Eight of these spray deionised water on a cassette of spinning wafers. They stand in a row, 24 mm apart, on the inside of a round steel bowl.

- Datum: the bowl's inner wall, radius 181 mm, on the nozzle's axis.
- The wall is 1.9 mm thick, with an 8.3 mm hole.
- Behind it a plastic manifold, held by its own studs, has an M8 thread from 3.4 mm behind the datum. Its water gallery begins at 12 mm.
- A swirl disc, 4.56 mm across and 2 mm thick, is pressed into the nozzle's inlet. It makes the jet a cone of about 45°.
- The wafers' edges are 85 mm in front. Neighbouring cones must overlap, however each nozzle is turned.
- The rotor sweeps to 35 mm from the wall; stay 5 mm clear of it.
- Supply 1.7 to 2.1 bar, at most 1.5 L/min each.
- Fitted from inside the bowl, by spanner.
- Nothing may corrode or taint the water. Gas at 70 °C follows the rinse.
- 1,200 a year.

A cone needs no aiming, so the nozzle can be a plain screw-in part, turned from PVDF bar. PVDF does not corrode, keeps the water pure and stands 70 °C.

The M8 stem is 12 mm long and ends at the gallery. A 14 mm collar covers the hole in the wall. It has only the nozzle itself to hold, which suits a plastic thread. Above the collar a 12 mm hexagon takes the spanner.

The inlet is recessed 4.5 mm across and 2 mm deep for the swirl disc, with the step behind it as a seat against the water's push. A 3 mm bore leads on to the 1.5 mm orifice. Without losses that would pass 1.77 mm² × 20 m/s = 2.1 L/min at 2 bar; with the swirl I expect about 1 L/min, to be tested.

The tip stands 12 mm off the wall, 73 mm from the wafers. There the cone is 2 × 73 × tan 22.5° = 60 mm wide, over two pitches.

The model, in OpenSCAD:

```openscad
// Rinse nozzle. A cone of about 45 degrees, 1.1 L/min at 2 bar, which covers two pitches at the wafers however the nozzle is turned.

$fn = 96;
eps = 0.01;

RELIEF = [6, 2.65];  // root and width of the groove behind the thread

NOZZLE_SEAT = 14;
NOZZLE_COLLAR = 1.5;
NOZZLE_STUD = [8, 12];  // diameter and length
NOZZLE_BORE = 3;
NOZZLE_END = 3;
RINSE_JET = [12, 1.5];  // height and orifice
SWIRL_D = 4.5;
SWIRL_T = 2;

// Revolves a profile of [diameter, z] about z.
module turn(profile) {
    rotate_extrude()
        polygon([for (p = profile) [p[0] / 2, p[1]]]);
}

// The profile of a threaded end, from its tip to the relief at its shoulder.
function stud(d, length) =
    let (root = RELIEF[0], wide = RELIEF[1])
    [
        [0, -length],
        [root, -length],
        [d, -length + (d - root) / 2],
        [d, -wide],
        [root, -wide],
        [root, 0]
    ];

// A hole up from z = 0 whose drill point shows, because it ends in another hollow.
module pointed(d, depth) {
    turn([[0, -eps], [d, -eps], [d, depth], [0, depth + 0.3 * d]]);
}

module hexagon(flats, height) {
    cylinder(h = height, r = flats / 2 / cos(30), $fn = 6);
}

module nozzle(high, orifice, swirl = false) {
    stem = NOZZLE_STUD[1];
    difference() {
        union() {
            turn(concat(stud(NOZZLE_STUD[0], stem), [
                [NOZZLE_SEAT, 0],
                [NOZZLE_SEAT, NOZZLE_COLLAR],
                [10, NOZZLE_COLLAR],
                [10, high - 1.5],
                [7, high],
                [0, high]
            ]));
            translate([0, 0, NOZZLE_COLLAR - eps])
                hexagon(12, high / 2 - 0.5 + eps);
        }
        translate([0, 0, -stem])
            pointed(NOZZLE_BORE, stem + high - NOZZLE_END);
        translate([0, 0, high - NOZZLE_END])
            cylinder(h = NOZZLE_END + eps, d = orifice);
        if (swirl)
            translate([0, 0, -stem - eps])
                cylinder(h = SWIRL_T + eps, d = SWIRL_D);
    }
}

nozzle(RINSE_JET[0], RINSE_JET[1], swirl = true);
```
